Under a drone's 10 litre spray tank hangs a threaded neck, and this piece closes it, carries the drain cock and is undone by a gloved hand to clean the strainer. The neck is 36 mm in diameter, with a ridge 1.5 mm high and 1.4 mm wide at its crest, with flanks that lean 15°, 4 mm pitch and two turns, the first 7 mm from its end. The strainer's rubber flange, 35 mm across and 2.4 mm thick, seals between the neck's end and this piece; the cock hangs below, and its male G1/4 thread, 7 mm long, points up on the same axis. Taking the flange's lower face as datum, a fixed plate lies 25 mm above, a pump stands 34 mm to one side of the axis, an aerial cable 2 mm thick passes 30 mm from the axis a quarter turn round from the pump and 17 mm up, the liquid presses with 0.03 bar and carries crop chemicals, and 200 are needed a year.

Two threads on one axis and 200 pieces a year call for turning, not a mould with an unscrewing core. Acetal rod cuts clean threads and hardly swells in water.

The bore is 36.5 mm, and the grooves leave 0.25 mm over the neck's ridge, so a gritty thread still turns. The skirt is 22 mm long, which leaves 3 mm to the plate above. At the bottom a 40 mm relief gives the flange room and the thread a run-out. The flange is squeezed from 2.4 to 2 mm.

The floor is 9 mm thick, so the cock's 7 mm thread is fully held. Outside, the cap is 50 mm across with eight flutes, 2.2 mm deep, for wet gloves; on the pump's side only 9 mm is left, too little for a gloved finger, so thumb and fingers grip the two sides next to it. There they keep to the flutes, which end 4 mm below the aerial cable. The flutes leave 2.8 mm of wall at the relief and stop 10 mm short of the open end, where the rim stays whole.

The model, in build123d:

```python
"""Outlet cap. The gasket lies on z = 0; the drain cock screws into the floor."""

import collections
import math
from build123d import *

UP = (Align.CENTER, Align.CENTER, Align.MIN)
G14 = 13.157  # pipe thread G1/4
Neck = collections.namedtuple("Neck", "d pitch ridge")
OUTLET_NECK = Neck(36, 4, 1.5)
NECK_LEAD = 7
RIDGE_FLANK = 15
CAP_PLAY, GROOVE_W = 0.25, 1.6
OUTLET_CAP_D, OUTLET_CAP_FLOOR, OUTLET_SKIRT, OUTLET_RELIEF, RING_T = 50, 9, 22, 7.5, 2
FLUTES, FLUTE_D, FLUTE_DEPTH, FLUTE_L = 8, 9.525, 2.2, 21  # the cap's grip


def turned(*points):
    """A round piece about z, from the corners (r, z) of its half section."""
    with BuildPart() as piece:
        with BuildSketch(Plane.XZ):
            with BuildLine():
                Polyline(*points, close=True)
            make_face()
        revolve(axis=Axis.Z)
    return piece.part


def neck_thread(neck, play, width, first, last):
    """A ridge round a neck that ends at z = 0, from one turn to another; turn 0 lies NECK_LEAD below the end."""
    d, pitch, crest = neck.d, neck.pitch, neck.ridge + play
    foot = width + 2 * (crest + 0.5) * math.tan(math.radians(RIDGE_FLANK))
    with BuildPart() as ridge:
        with BuildLine() as path:
            Helix(pitch, (last - first) * pitch, d / 2)
        with BuildSketch(Plane.XZ):
            Polygon((d / 2 - 0.5, -foot / 2), (d / 2 + crest, -width / 2), (d / 2 + crest, width / 2), (d / 2 - 0.5, foot / 2), align=None)
        sweep(path=path.wire(), is_frenet=True)
    return Location((0, 0, first * pitch - NECK_LEAD), (0, 0, 360 * first)) * ridge.part


def cap_grooves(neck, turns):
    """The thread in a cap, turn by turn."""
    return [neck_thread(neck, CAP_PLAY, GROOVE_W, turn + 0.3, turn + 1.3) for turn in turns]


r, bore, lead = OUTLET_CAP_D / 2, OUTLET_NECK.d / 2 + CAP_PLAY, OUTLET_NECK.ridge + CAP_PLAY
relief = bore + lead
with BuildPart() as cap:
    add(turned((G14 / 2, 0), (relief, 0), (relief, OUTLET_RELIEF), (bore, OUTLET_RELIEF + lead), (bore, OUTLET_SKIRT - lead), (relief, OUTLET_SKIRT),
               (r - 0.5, OUTLET_SKIRT), (r, OUTLET_SKIRT - 0.5), (r, 1 - OUTLET_CAP_FLOOR), (r - 1, -OUTLET_CAP_FLOOR), (G14 / 2, -OUTLET_CAP_FLOOR)))
    for groove in cap_grooves(OUTLET_NECK, range(-4, 1)):
        add(Location((0, 0, RING_T), (180, 0, 0)) * groove, mode=Mode.SUBTRACT)
    with Locations((0, 0, -OUTLET_CAP_FLOOR)), PolarLocations(r - FLUTE_DEPTH + FLUTE_D / 2, FLUTES):
        Cylinder(FLUTE_D / 2, FLUTE_L, align=UP, mode=Mode.SUBTRACT)

result = cap.part
```
